On the inner face of a toy robot's white ABS flipper a screw lies in a stepped well, which this piece closes for good, so that no child can reach the screw or get the closure out with nails or teeth. From the skin inward the well is 6.1 mm across down to a ledge at 1.9 mm; below the ledge it narrows to 4.8 mm, and the screw's head begins 0.3 mm further down. There are two wells in a robot, which makes 40,000 closures a year.

Anything with a rim above the skin invites a fingernail, so this is a plain disc. It is 6 mm across, 0.05 mm a side smaller than the well, and 1.8 mm thick. On the ledge it lies 0.1 mm below the skin.

ABS matches the flipper in colour and can be bonded to it with solvent, which leaves no snap to work loose. Both edges have a 0.3 mm chamfer. The inner one leads the disc into the well.

Injection moulding leaves a gate mark, which must not show or touch the screw. The gate therefore sits in a dimple 0.4 mm deep in the middle of the back, inside the ledge.

CAD program (CadQuery, mm):

```python
"""Screw plug."""

import math
import cadquery as cq

LEAD_IN = 0.3
GATE_FLAT = 0.4  # a flat or dimple sinks the gate's mark on a piece that lies in a bore
PLUG_D = 6
PLUG_T = 1.8


def tan(degrees):
    return math.tan(math.radians(degrees))


# the gate's dimple, in its back
dimple = cq.Solid.makeCone(
    PLUG_D / 4,
    PLUG_D / 4 + GATE_FLAT * tan(30),
    GATE_FLAT,
    pnt=cq.Vector(0, 0, PLUG_T - GATE_FLAT),
)

plug = (
    cq.Workplane("XY")
    .circle(PLUG_D / 2)
    .extrude(PLUG_T)
    .edges("%CIRCLE")
    .chamfer(LEAD_IN)
    .cut(dimple)
)

result = plug
```
